- Wipes the floor behind a vacuuming robot, and comes off for the washing machine.
- Datum: floor under the robot's centre; x right, y ahead, z up.
- Robot's body: round, 158.75 in radius about the datum.
- Plate above: flat underside at z 4, 269 wide, rear edge on a radius of 158.5. A gap in its rear spans x ±55.5, behind y -134.5.
- Ahead: a ramp on the plate ends at y -59.7 and reaches down to z 1.8.
- Two skids at x ±21 come down behind y -136, through the gap.
- Water: drips through eight 1.4 mm holes at y -66, x ±15.5, ±46.5, ±77.5 and ±108.5.
- Pressed down with about 2 N.
- It should wipe close to skirting boards without hard plastic touching them.
- 60,000 a year, plus spares.

Microfibre holds water and picks up fine dirt, and its looped back grips hook tape, so it peels off for washing. A flat piece needs only a die: no seams, no hem, and spares stay cheap.

The cloth is 4 mm thick, which fills the space between plate and floor. It stands 3.5 mm out past the plate at the sides and rear, so where the mop meets a skirting board, it does so with soft edge, not plastic. That makes it 276 mm wide with a rear radius of 162 mm. It reaches the board only as the robot turns beside it, when the rear edge sweeps 3 mm outside the body. On a straight run along the wall the cloth ends 21 mm short of the body's flank, and a strip at least that wide stays unwiped. The front edge is straight at y -60, just behind the ramp, which shields it from curling on rugs.

A notch 104 mm wide follows the gap in the plate and leaves the skids free. Outer corners have a 7 mm radius, because sharp ones would lift and fray first. About 197 cm² touches the floor. Under 2 N that is only 100 Pa, so this is a damp wipe and not a scrub.

The part in FreeCAD (millimetres):

```python
"""Mop cloth."""

import math

import FreeCAD as App
import Part
from FreeCAD import Vector

CLOTH_R, CLOTH_X, CLOTH_T, MOP_FRONT, MOP_NOTCH = 162, 138, 4, -60, (52, -138)


def arc(x, y, radius, start, end, side):
    """Arc about (x, y) between two angles in radians; side -1 mirrors it in x."""
    points = [
        Vector(side * (x + radius * math.cos(a)), y + radius * math.sin(a), 0)
        for a in (start, (start + end) / 2, end)
    ]
    return Part.Arc(*points).toShape()


def line(x0, y0, x1, y1):
    return Part.LineSegment(Vector(x0, y0, 0), Vector(x1, y1, 0)).toShape()


def mop_outline():
    r = 7  # outer corners
    notch_r = 5  # inner corners of the notch
    notch_x, notch_y = MOP_NOTCH

    # centres of the corners where the rim meets the sides and the notch
    side_x = CLOTH_X - r
    side_y = -math.sqrt((CLOTH_R - r) ** 2 - side_x ** 2)
    tip_x = notch_x + r
    tip_y = -math.sqrt((CLOTH_R - r) ** 2 - tip_x ** 2)
    side_angle = math.atan2(side_y, side_x)
    tip_angle = math.atan2(tip_y, tip_x)

    # each half runs from the front edge to the notch
    right, left = [
        [
            arc(side_x, MOP_FRONT - r, r, math.pi / 2, 0, side),
            line(side * CLOTH_X, MOP_FRONT - r, side * CLOTH_X, side_y),
            arc(side_x, side_y, r, 0, side_angle, side),
            arc(0, 0, CLOTH_R, side_angle, tip_angle, side),
            arc(tip_x, tip_y, r, tip_angle, -math.pi, side),
            line(side * notch_x, tip_y, side * notch_x, notch_y - notch_r),
            arc(notch_x - notch_r, notch_y - notch_r, notch_r, 0, math.pi / 2, side),
        ]
        for side in (1, -1)
    ]
    front = line(-side_x, MOP_FRONT, side_x, MOP_FRONT)
    notch = line(notch_x - notch_r, notch_y, notch_r - notch_x, notch_y)
    return Part.Face(Part.Wire([front] + right + [notch] + left[::-1]))


outline = mop_outline()
t = CLOTH_T

seal = outline.extrude(Vector(0, 0, t))

result = seal
Part.show(result)
```
